We need the piece that carries the long-axis motor at the back of a benchtop router's frame. Take the screw's axis as datum, x across and z up.
- Motor, on the rear face: NEMA 23, 56.4 mm square, 38.1 mm pilot, M4 screws on a 47.14 mm square.
- Screw bearing housing, 15 mm in front of the motor's face: 36 wide, 27 high, with a 25.96 mm spigot 2 mm long and M4 threads at x ±13.5, z ±9.
- A 20 mm coupling turns between the two.
- Frame plate, also 15 mm in front of the motor's face: its top edge is at z +14, a 42 mm wide notch lets the housing through, and it has M5 threads at x ±31, z -11 and +7.

The screw pushes or pulls with up to 1,700 N. Dusty workshop; 40 a year.

The motor stands higher than the frame's top edge, so this plate bridges the notch and rises above it. It is milled from 6061 plate, 76 x 60 x 15 mm. Milling gives both round seats their fit: 38.2 mm for the motor's pilot and 26 mm for the housing's spigot, on one axis. A 22 mm hole clears the coupling.

The motor's flange reaches x ±28.2, over the edge of the fixing screws' heads. Those heads are therefore sunk 5.5 mm, and the housing's screws 7 mm, so the motor seats flat and goes on last. Its own M4 threads run right through.

Thrust bends the plate between the housing screws and the fixing screws: 850 N x 17.5 mm = 14.9 N m. On the weakest section, some 38 x 13 mm beside the 22 mm hole, that is 14 MPa, so the 15 mm set by the neighbours is ample.

CAD program (build123d, mm):

```python
"""Motor plate."""

from typing import NamedTuple
from build123d import *

RIGHT = (1, 0, 0)
FORE = (0, -1, 0)
BOTH = (-1, 1)
BELOW = (Align.CENTER, Align.CENTER, Align.MAX)
PITCH = {3: 0.5, 4: 0.7, 5: 0.8, 6: 1, 8: 1.25}  # ISO 261 coarse
TAP_DRILL = {3: 2.5, 4: 3.3, 5: 4.2, 6: 5, 8: 6.8}
CLEARANCE = {3: 3.4, 4: 4.5, 5: 5.5, 6: 6.6, 8: 9}  # ISO 273 medium
COUNTERBORE = {3: 6, 4: 8, 5: 9.5, 6: 11, 8: 14}
LEAD_IN = 0.5
PLATE_T = 15  # from the motor's face to the bearing housing and the frame plate
MOTOR_HOLES = 47.14
MOTOR_PILOT = 38.1
SPIGOT_D = 26
SPIGOT_L = 2
THRUST_SCREWS = [(a * 13.5, b * 9) for a in BOTH for b in BOTH]
COUPLING_BORE = 22
MOTOR_PLATE_W, MOTOR_PLATE_H = 76, 60
MOTOR_PLATE_SCREWS = [(s * 31, z) for s in BOTH for z in (-11, 7)]
Y_WAY = Plane((0, 0, 0), RIGHT, FORE)


class Holes(NamedTuple):
    """A pattern of like holes: kind is drill, tap, ream or bore. head without sunk is a countersink."""
    kind: str
    d: float
    depth: float
    into: tuple
    at: list
    through: bool = False
    head: float = 0
    sunk: float = 0

    @property
    def pilot(self):
        """Diameter and depth of the drill that goes before a tap or reamer."""
        if self.kind == "tap":
            return TAP_DRILL[self.d], self.depth + (0 if self.through else round(2 * PITCH[self.d], 1))
        return round(self.d - 0.2, 1), self.depth + (0 if self.through else 0.6)


def tapped(size, depth, into, at, through=False):
    return Holes("tap", size, depth, into, at, through)


def drilled(d, depth, into, at):
    return Holes("drill", d, depth, into, at, True)


def cleared(size, depth, into, at, sunk=0):
    return Holes("drill", CLEARANCE[size], depth, into, at, True, COUNTERBORE[size] if sunk else 0, sunk)


def bored(d, depth, into, at, through=False):
    return Holes("bore", d, depth, into, at, through)


def mouths(holes, down=0):
    """A place at each hole of a pattern, with z pointing out of it."""
    return [Plane(Vector(p) + Vector(holes.into) * down, z_dir=-Vector(holes.into)).location for p in holes.at]


def cut_holes(table):
    """Cuts a table of hole patterns into the part that is being built."""
    for holes in table.values():
        with Locations(*mouths(holes)):
            Cylinder(holes.d / 2, holes.depth, align=BELOW, mode=Mode.SUBTRACT)
            if holes.kind in ("tap", "ream") and not holes.through:
                Cylinder(holes.pilot[0] / 2, holes.pilot[1], align=BELOW, mode=Mode.SUBTRACT)
            if holes.kind in ("ream", "bore"):
                Cone(holes.d / 2, holes.d / 2 + LEAD_IN, LEAD_IN, align=BELOW, mode=Mode.SUBTRACT)
            if holes.sunk:
                Cylinder(holes.head / 2, holes.sunk, align=BELOW, mode=Mode.SUBTRACT)
            elif holes.head:
                Cone(holes.d / 2, holes.head / 2, (holes.head - holes.d) / 2, align=BELOW, mode=Mode.SUBTRACT)


def on_axis(way, s, points=((0, 0),)):
    return [tuple(way.from_local_coords((x, y, s))) for x, y in points]


def motor_end(way, s):
    """Holes of a plate that has a motor on its face at s, and a thrust housing on its other face."""
    inward, outward = tuple(way.z_dir), tuple(-way.z_dir)
    return {
        "coupling hole": drilled(COUPLING_BORE, PLATE_T, inward, on_axis(way, s)),
        "motor pilot": bored(MOTOR_PILOT + 0.1, 2, inward, on_axis(way, s)),  # NEMA 23
        "motor screws": tapped(4, PLATE_T, inward, on_axis(way, s, [(a * MOTOR_HOLES / 2, b * MOTOR_HOLES / 2) for a in BOTH for b in BOTH]), True),
        "housing screws": cleared(4, PLATE_T, inward, on_axis(way, s, THRUST_SCREWS), 7),
        "housing seat": bored(SPIGOT_D, SPIGOT_L + 0.5, outward, on_axis(way, s + PLATE_T)),
    }


MOTOR_PLATE_HOLES = {**motor_end(Y_WAY, 0), "fixing screws": cleared(5, PLATE_T, FORE, [(x, 0, z) for x, z in MOTOR_PLATE_SCREWS], 5.5)}

with BuildPart() as plate:
    with BuildSketch(Plane.XZ):
        RectangleRounded(MOTOR_PLATE_W, MOTOR_PLATE_H, 4)
    extrude(amount=PLATE_T)
    cut_holes(MOTOR_PLATE_HOLES)

result = plate.part
```
